At each end of its travel, a router's carriage runs against a polyurethane buffer, and this part holds that buffer on the front of the steel gantry beam. The buffer is 30 mm across with an M8 stud 20 mm long; its axis runs along the beam, 19 mm in front of the beam's face and midway between two rail pads that leave a 98 mm gap, and a folding cover passes 37 mm in front of the same face. A 60 kg carriage may arrive at 0.5 m/s with 2.4 kN of motor thrust behind it, and 400 pieces are needed a year.

The stop must take 2.4 kN of thrust and a 7.5 J blow, inside a space 98 mm high and 37 mm deep. A plain block of S235 flat bar does it, sawn to 35 x 20 x 60 mm and welded to the beam by its back face.

The depth of 35 mm leaves 2 mm to the folding cover. The height of 60 mm leaves 19 mm to each rail pad, enough to weld all round. Only on the buffer's side must the bead have a gap: the rim comes within 19 - 15 = 4 mm of the beam and would sit on a 5 mm fillet, while a 3 mm one is too thin to fuse surely into a 20 mm block. So the 5 mm fillet runs round in one piece but leaves out the middle 20 mm on that side, beyond which the round rim is over 7 mm from the beam; at 2.4 kN its throat of 3.5 mm sees under 15 MPa. The thickness of 20 mm gives the buffer's stud its full length of thread.

At the root, 2400 N x 19 mm on a section of 60 x 20²/6 = 4000 mm³ gives 11 MPa. Even a blow of ten times that force stays below the steel's 235 MPa. The only machining is one M8 hole, tapped through.

The part in CadQuery (millimetres):

```python
"""X stop block."""

import cadquery as cq

BUFFER_THREAD = 8
X_STOP = (35, 20, 60)
X_STOP_HOLE = 19

w, t, h = X_STOP

result = (
    cq.Workplane("XY")
    .box(w, t, h, centered=(False, True, True))
    .faces(">Y")
    .workplane(origin=(X_STOP_HOLE, 0, 0))
    .hole(BUFFER_THREAD)
)
```
